Under the wing of a research drone, one deck carries the two tail servos and a circuit board. It lies on the sills of two 3 mm plywood bulkheads, whose openings have a flat sill 94 mm wide. From the front bulkhead's front face, the rear one stands at 167 to 170 mm. The servo cases, 23 x 12 mm, hang through the deck, centred 124.5 mm aft and 21.5 mm each side of the middle; their screw holes lie at 109.5 and 139.5 mm. Each servo's lead, three cores of 1.3 mm, leaves the outer side of its case 118 mm aft and 8 mm below the sills. Each servo pushes or pulls its rod with up to 55 N, fore and aft, 19 mm above the sills. The rods are 8 mm thick and run aft 11.5 mm each side of the middle. The board has holes at 36 and 92 mm aft, 20 mm each side, and needs 3 mm of air below. A screwdriver must reach 5 mm screw heads underneath, at 102 mm aft and 22 mm each side. An altimeter of 30 x 18 x 19 mm, below the rear end, must come out upward. Five a year.

Everything is fitted from above in a closed fuselage, so screws, cases and openings all face up. I print the deck in PA12 powder, because posts, bosses and edge ribs then come with it.

The plate is 170 x 72 x 3 mm and reaches through both bulkheads, to be bonded on their sills. Ribs 2 mm wide and 6 mm high stiffen its long edges, beside two windows 56 mm wide.

The rod's 55 N acts 16 mm above the plate. Over screws 30 mm apart that pulls 55 x 16 / 30 = 29 N on one screw. The plate alone is too thin for a 6.5 mm tapping screw, so bosses of 5.6 mm make the holes 6 mm deep. The board's four posts stand 3 mm proud.

Two 8 mm holes let the screwdriver through, and a 42 x 22 mm window lets the altimeter out. The rods above that window leave only 23 - 8 = 15 mm between them, so they are unhooked from the servos and pushed aside before the 18 mm wide altimeter comes up.

The servo openings are 23.6 x 12.6 mm. Alone they would leave at most 0.6 mm beside the case, and the 1.3 mm cores of its lead couldn't pass. So each opening has a notch in its outer side, 6 mm long and 2 mm deep, centred 118 mm aft. The three cores go down through it side by side, 3 x 1.3 = 3.9 mm wide, folded against the case.

CAD program (CadQuery, mm):

```python
"""Servo tray. Its screws go in from above; two round holes let a driver reach the screws underneath, and the rear window lets the altimeter come out.

X runs aft from the aeroplane's nose, Z up: the front bulkhead's front face is at X = 730, the sills are at Z = 122.
"""

import math
import cadquery as cq

LEFT, RIGHT = SIDES = (-1, 1)
PLY = 3
BULKHEAD_X = (400, 730, 897, 1167)  # front faces
RAIL_Y = 22
TRAY_SCREW_X = (559, 832)
SERVO_DECK_Z, SERVO_FLOOR_Z, SERVO_TRAY_HALF, TAPPING_PILOT = 122, 125, 36, 1.7
TAIL_DIHEDRAL = 35
LEVER = 15
BALL_H = 5
LEVER_IN = 6
TAIL_SERVO_X, TAIL_ARM, TAIL_SERVO_TABS = 860, 10, (-20.5, 9.5)
SPACER = 3
ALTIMETER_X = 881.9
SERVO_BOARD_X = 794
SERVO_BOARD_HOLES = (56, 40)


def about(middle, width):
    return middle - width / 2, middle + width / 2


def corners(middle, pitch):
    """The four holes of a rectangular pattern."""
    return [(x, y) for x in about(middle, pitch[0]) for y in about(0, pitch[1])]


def tail_servo_holes():
    return [(TAIL_SERVO_X + dx, side * TAIL_SERVO_Y) for side in SIDES for dx in TAIL_SERVO_TABS]


dihedral = math.radians(TAIL_DIHEDRAL)
BALL_Y = (LEVER_IN - BALL_H / 2) * math.cos(dihedral) + LEVER * math.sin(dihedral)
TAIL_SERVO_Y = BALL_Y + TAIL_ARM

ends = (BULKHEAD_X[1], BULKHEAD_X[2] + PLY)
middle = sum(ends) / 2
thickness = SERVO_FLOOR_Z - SERVO_DECK_Z
deck = cq.Workplane("XY", origin=(0, 0, SERVO_DECK_Z))
floor = cq.Workplane("XY", origin=(0, 0, SERVO_FLOOR_Z))

part = (
    deck.center(middle, 0)
    .rect(ends[1] - ends[0], 2 * SERVO_TRAY_HALF)
    .extrude(thickness)
    .edges("|Z")
    .fillet(2)
)
for x, length, width in ((747, 22, 56), (SERVO_BOARD_X, 44, 56), (ALTIMETER_X - 12, 42, 22)):
    part = part.cut(deck.center(x, 0).rect(length, width).extrude(thickness).edges("|Z").fillet(5))

servo_openings = (
    deck.pushPoints([(TAIL_SERVO_X - 5.5, side * TAIL_SERVO_Y) for side in SIDES])
    .rect(23.6, 12.6)
    .extrude(thickness)
)
# a notch 2 deep in the opening's outer side, for the servo's lead
lead_notches = (
    deck.pushPoints([(TAIL_SERVO_X - 12, side * (TAIL_SERVO_Y + 6.3)) for side in SIDES])
    .rect(6, 4)
    .extrude(thickness)
)
driver_holes = (
    deck.pushPoints([(TRAY_SCREW_X[1], side * RAIL_Y) for side in SIDES])
    .circle(4)
    .extrude(thickness)
)
part = part.cut(servo_openings).cut(lead_notches).cut(driver_holes)

ribs = (
    floor.pushPoints([(middle, side * (SERVO_TRAY_HALF - 1)) for side in SIDES])
    .rect(ends[1] - ends[0] - 4, 2)
    .extrude(6)
)
part = part.union(ribs)

for holes, top in ((corners(SERVO_BOARD_X, SERVO_BOARD_HOLES), SERVO_FLOOR_Z + SPACER), (tail_servo_holes(), SERVO_FLOOR_Z)):
    tops = cq.Workplane("XY", origin=(0, 0, top)).pushPoints(holes)
    part = part.union(tops.circle(5.6 / 2).extrude(-6))
    part = part.cut(tops.circle(TAPPING_PILOT / 2).extrude(-6, combine=False))

result = part
```
